A mains-powered burner actuator needs a removable cover over its motor, switches and terminals, splash-tight and safe near live parts. It meets a flat metal rim at z=98. From the shaft axis, the rim's outer edge runs from y=-120.5 to 40, with half widths of 32.4 at the cable end, 46.6 from y=-82 to 18.5, and 33 behind. The rim's wall is 3.2 mm thick, 4 at the wide sides. M4 screws, 80 mm long, enter it at (±40.6,-76.5) and (±27,34), tightened to 0.6 Nm over 8 mm sealing washers, 0.8 thick. Their threads start at the rim and are 15 deep. A rubber gasket 1.4 wide and 3.1 high lies between. Inside, a screw head on the shaft axis reaches down to z=3.4, and screw heads on a board guard reach x=39.2 at z=16. Make 20,000 a year.

Live parts behind the wall call for a flame-retardant insulator, so I mould it in PC-ABS V0, 2.3 mm thick, with 1.5 degrees of draft. The cable end and the steps beside the tail thicken toward the rim, up to 3.7 mm below its band, because the core must draw through the mouth there. It clears the guard's screw heads by 0.6 mm and the head on the axis by 1.1.

The rim carries a groove 2.2 wide and 2.5 deep. Its inner lip stands on the metal, so the lip and not the fitter sets the gasket's squeeze at 0.6 mm. Eight tabs reach 2.5 mm into the housing with 0.2 mm of play and lead the cover home.

The screw seats are sunk to z=31, where an 80 mm screw still gets 12 mm of thread. Each column's bore is cored from both ends and is narrowest, 4.5 mm, at z=47. One long core would leave a wider mouth. At 0.6 Nm a screw pulls about 0.6 / (0.2 x 0.004) = 750 N, or 24 MPa under its washer, which is why the torque stays low.

The part in CadQuery (millimetres):

```python
"""Cover."""

from math import acos, radians, sin, tan
import cadquery as cq

RIM = 98
END, BACK, TAIL = -120.5, 18.5, 40  # y of the cable end, of the gear chamber's end and of the tail behind the shaft
NARROW, WIDE, TAIL_WIDTH = 32.4, 46.6, 33
CORNER, STEP_SLANT = 6, 8
COLUMN_Y = -76.5
COLUMNS = [(s * x, y) for x, y in ((WIDE - CORNER, COLUMN_Y), (TAIL_WIDTH - CORNER, TAIL - CORNER)) for s in (1, -1)]
WALL = 3.2
SIDE_WALL = 4
COVER_WALL, COVER_DRAFT = 2.3, 1.5
SHOULDER, BAND_FOOT, BAND, BAND_TOP = 31, 88.5, 91, 97.2  # heights of the screw seats, the band's bevel, the band and its lip
BAND_PROUD = 1.3
COVER_NARROW, COVER_WIDE, COVER_END, COVER_BACK = 29.2, 41.7, -118.6, 16.6  # at the cover's closed end
COVER_TAIL, COVER_TAIL_WIDTH, COVER_NECK = 35, 28.5, 20
COVER_STEP, COVER_SCOOP = (-81.9, -80.4), (-76.2, -70.4)  # y of the step at the narrow and at the wide wall, above and below the screw seats
COLUMN_FOOT, COLUMN_BORE, COLUMN_WAIST, COLUMN_DRAFT = 5, 4.5, 47, 0.6
GROOVE, GROOVE_Z = (-2.3, -0.1), 95.5  # gasket groove, measured out from the housing's rim
TABS = [(s * x, y, 90 + s * turn) for x, y, turn in ((20, END + WALL, 0), (NARROW - WALL, -94, 90), (WIDE - SIDE_WALL, -25, 90), (12, TAIL - WALL, 180)) for s in (1, -1)]
TAB_WIDTH, TAB_DEPTH, TAB_HEIGHT, TAB_PLAY, TAB_LEAD = 1.4, 2.2, 2.5, 0.2, 1


def slope(angle):
    return tan(radians(angle))


def mirrored(half):
    """A closed outline from its half on +x."""
    return half + [(-x, y, r) for x, y, r in half[::-1]]


def grown(corners, by):
    """An anticlockwise outline of corners (x, y, radius), moved outward."""
    out = []
    for a, b, c in zip(corners[-1:] + corners[:-1], corners, corners[1:] + corners[:1]):
        u = (cq.Vector(*b[:2]) - cq.Vector(*a[:2])).normalized()
        v = (cq.Vector(*c[:2]) - cq.Vector(*b[:2])).normalized()
        place = cq.Vector(*b[:2]) + (u + v).cross(cq.Vector(0, 0, 1)) * (by / (1 + u.dot(v)))
        out.append((place.x, place.y, b[2] and max(b[2] + by * (1 if u.cross(v).z > 0 else -1), 0.5)))
    return out


def section(corners, z=0, by=0):
    """The wire of an outline with rounded corners, at height z."""
    corners, arcs = grown(corners, by), []
    for a, b, c in zip(corners[-1:] + corners[:-1], corners, corners[1:] + corners[:1]):
        p = cq.Vector(*b[:2])
        u, v = (cq.Vector(*a[:2]) - p).normalized(), (cq.Vector(*c[:2]) - p).normalized()
        half = acos(u.dot(v)) / 2
        points = (p + u * (b[2] / tan(half)), p + (u + v).normalized() * (b[2] / sin(half) - b[2]), p + v * (b[2] / tan(half)))
        arcs.append([(q.x, q.y) for q in points])
    outline = cq.Workplane("XY", origin=(0, 0, z)).moveTo(*arcs[0][0])
    for corner, arc, following in zip(corners, arcs, arcs[1:] + arcs[:1]):
        if corner[2]:
            outline = outline.threePointArc(arc[1], arc[2])
        outline = outline.lineTo(*following[0])
    return outline.close()


def tapered(corners, z0, z1, draft, by=0):
    """Two sections of an outline that narrows from z0 to z1 by its draft."""
    return [section(corners, z0, by), section(corners, z1, by - abs(z1 - z0) * slope(draft))]


def box_outline(x0, x1, y0, y1, radius):
    return [(x0, y0, radius), (x1, y0, radius), (x1, y1, radius), (x0, y1, radius)]


def turned(points):
    """A round piece, from the points (radius, z) of its half section."""
    return cq.Workplane("XZ").polyline(points).close().revolve(360, (0, 0, 0), (0, 1, 0))


def lofted(sections):
    return cq.Workplane(obj=cq.Solid.makeLoft([s.val() for s in sections], True))


def peg(radius, z0, z1, draft):
    """A round boss or core pin that has its radius at z0 and widens toward z1."""
    return turned([(0, z0), (radius, z0), (radius + abs(z1 - z0) * slope(draft), z1), (0, z1)])


def placed(piece, places):
    """Copies of a piece at points or locations."""
    return cq.Workplane("XY").pushPoints(places).eachpoint(lambda place: piece.val().moved(place))


RIM_OUTLINE = mirrored([(NARROW, END, 0.8), (NARROW, COLUMN_Y - CORNER * slope(45 - STEP_SLANT / 2) - (WIDE - NARROW) * slope(STEP_SLANT), 6),
                        (WIDE, COLUMN_Y - CORNER * slope(45 - STEP_SLANT / 2), CORNER), (WIDE, BACK, 1.5), (TAIL_WIDTH, BACK + 0.6, 2), (TAIL_WIDTH, TAIL, CORNER)])


def cover_outline(step, tail_width, radius):
    """The cover's wall, taken down to its closed end."""
    return mirrored([(COVER_NARROW, COVER_END, 0.6), (COVER_NARROW, step[0], 6.5), (COVER_WIDE, step[1], radius), (COVER_WIDE, COVER_BACK, 0.6),
                     (tail_width, COVER_BACK, 4), (tail_width, COVER_TAIL, radius)])


COVER_UPPER, COVER_LOWER = cover_outline(COVER_STEP, COVER_TAIL_WIDTH, 1), cover_outline(COVER_SCOOP, COVER_NECK, 5.5)


def cover_section(outline, z, by=0):
    return section(grown(outline, z * slope(COVER_DRAFT)), z, by)


def cover_skin():
    column = turned([(0, SHOULDER), (COLUMN_FOOT, SHOULDER), (CORNER + BAND_PROUD - 0.25, BAND), (0, BAND)])
    return (
        lofted([cover_section(COVER_LOWER, z) for z in (0, SHOULDER)])
        .faces("<Z").edges().chamfer(0.4)
        .union(lofted([cover_section(COVER_UPPER, z) for z in (SHOULDER, BAND_FOOT)]))
        .union(lofted([cover_section(COVER_UPPER, BAND_FOOT), section(RIM_OUTLINE, BAND, BAND_PROUD - 0.15)]))
        .union(lofted([section(RIM_OUTLINE, BAND, BAND_PROUD - 0.15), section(RIM_OUTLINE, BAND_TOP, BAND_PROUD)]))
        .union(placed(column, COLUMNS))
    )


def at_tabs():
    return [cq.Location(cq.Vector(x, y, 0), cq.Vector(0, 0, 1), way) for x, y, way in TABS]


def cover_tab():
    """Stands on its rib above the rim, x inward from the housing's wall"""
    steps = [(0, TAB_PLAY), (TAB_HEIGHT / 2, TAB_PLAY + 0.05), (TAB_HEIGHT, TAB_PLAY + TAB_LEAD)]
    return lofted([section(box_outline(out, TAB_DEPTH, -TAB_WIDTH / 2, TAB_WIDTH / 2, 0), RIM + z, -z * slope(COLUMN_DRAFT)) for z, out in steps])


def cover_room():
    """The inside of the cover"""
    shelf = SHOULDER + COVER_WALL
    tab_rib = lofted(tapered(box_outline(-WALL, TAB_DEPTH, -TAB_WIDTH / 2, TAB_WIDTH / 2, 0), RIM, 0, -COLUMN_DRAFT))
    return (
        lofted([cover_section(COVER_LOWER, z, -COVER_WALL) for z in (COVER_WALL, shelf)])
        .union(lofted([cover_section(COVER_UPPER, z, -COVER_WALL) for z in (shelf, BAND)]))
        .union(section(RIM_OUTLINE, BAND).extrude(RIM - BAND))
        # Nowhere wider than the mouth, so that the core draws
        .intersect(lofted(tapered(RIM_OUTLINE, RIM, 0, COLUMN_DRAFT, -WALL)))
        .cut(placed(peg(COLUMN_FOOT - 0.3, RIM, shelf, COLUMN_DRAFT), COLUMNS))
        .cut(placed(tab_rib, at_tabs()))
    )


def column_cores():
    """A column's bore, cored from the screw's seat and from the rim."""
    return [peg(COLUMN_BORE / 2, COLUMN_WAIST, end, COLUMN_DRAFT) for end in (SHOULDER, RIM)]


cover = (
    cover_skin()
    .cut(section(RIM_OUTLINE, GROOVE_Z, GROOVE[1]).extrude(RIM - GROOVE_Z))
    # The inner lip meets the housing and so sets the gasket's squeeze
    .union(section(RIM_OUTLINE, GROOVE_Z, GROOVE[0]).extrude(RIM - GROOVE_Z))
    .cut(cover_room())
)
for core in column_cores():
    cover = cover.cut(placed(core, COLUMNS))
cover = cover.union(placed(cover_tab(), at_tabs()))

result = cover
```
